As a firefighter steps, his thigh shifts forward and back across his exoskeleton's thigh link and tilts against it. This slider lets his cuff follow. It runs 72 mm along a metal T rail whose head is 32 mm wide and 3.5 mm thick, on a neck 22 mm wide; the surface behind the rail is 8 mm from the head's outer face. On the slider's outer side the cuff's metal band, 36 mm wide and 4 mm thick with an 11.4 mm hole, must swivel 10° each way and stop there. An M5 screw with a 15 mm washer keeps it on. The pack's weight doesn't pass through the cuff; allow 200 N pulling straight off the rail. It works near flames, in soot and water, without grease. The yearly need is 40.

Undercut lips, a trough and a pivot in one small piece suit nylon powder printing, which needs no mould for 40 a year. PA12 also slides dry on metal. It must be the flame-retardant grade of the powder, because plain PA12 goes on burning and drips.

The slider is 36 mm long, with 0.3 mm of play round the rail's head. Lips 2.7 mm thick reach 4.7 mm behind it. At 100 N each, on their tips, they bend with 100 × 5.0 / (36 × 2.7² / 6) = 11 MPa. Their ends stay 1.5 mm off the surface behind the rail.

Outside, the band lies in a trough between two ledges 3 mm high. They are 42.9 mm apart, which is where the edges of a 36 mm band touch after 10° of swivel over this length. An 11 mm spigot stands 4.3 mm high, so the washer seats on it and leaves the band 0.3 mm free. A 6 mm hole runs right through for an M5 metal insert, because a thread in the nylon would wear.

The part in CadQuery (millimetres):

```python
"""Cuff slider. From the rail's face. Its lips reach round the rail's head; the band swivels on its spigot, between two ledges"""

import math
import cadquery as cq

CUFF_RAIL_T = 8
CUFF_RAIL_HEAD = (32, 3.5)
CUFF_RAIL_NECK = 22
CUFF_RELIEF = (22, 1.5)
CUFF_SWIVEL = 10
SLIDER_L, SLIDER_T, SLIDER_PLAY, SLIDER_LEDGE, SLIDER_WALL, SLIDER_SPIGOT = 36, 7, 0.3, 3, 4, 11
CUFF_BAND_T = 4
CUFF_BAND_W = 36
INSERT_M5 = (6, 9.5)


def block(width, low, high):
    """A block as long as the slider, centred across it, from low to high."""
    return cq.Workplane("XY", origin=(0, 0, low)).box(SLIDER_L, width, high - low, centered=(True, True, False))


(high, head), play, half, swivel = CUFF_RAIL_HEAD, SLIDER_PLAY, SLIDER_L / 2, math.radians(CUFF_SWIVEL)
ledge, top = CUFF_BAND_W / 2 / math.cos(swivel) + half * math.tan(swivel), SLIDER_T + CUFF_BAND_T + play

plate = block(2 * (ledge + SLIDER_LEDGE), 0, SLIDER_T + SLIDER_LEDGE).edges("|X").fillet(1)
lips = block(high + 2 * (play + SLIDER_WALL), CUFF_RELIEF[1] - CUFF_RAIL_T, SLIDER_T).edges("|X").fillet(1)
spigot = cq.Workplane("XY", origin=(0, 0, SLIDER_T)).circle(SLIDER_SPIGOT / 2).extrude(top - SLIDER_T)
bore = cq.Workplane("XY").circle(INSERT_M5[0] / 2).extrude(top)

result = (
    plate.union(lips)
    .cut(block(2 * ledge, SLIDER_T, top))
    .cut(block(high + 2 * play, -head - play, play))
    .cut(block(CUFF_RAIL_NECK + 2 * play, -CUFF_RAIL_T, 0))
    .union(spigot)
    .cut(bore)
)
```
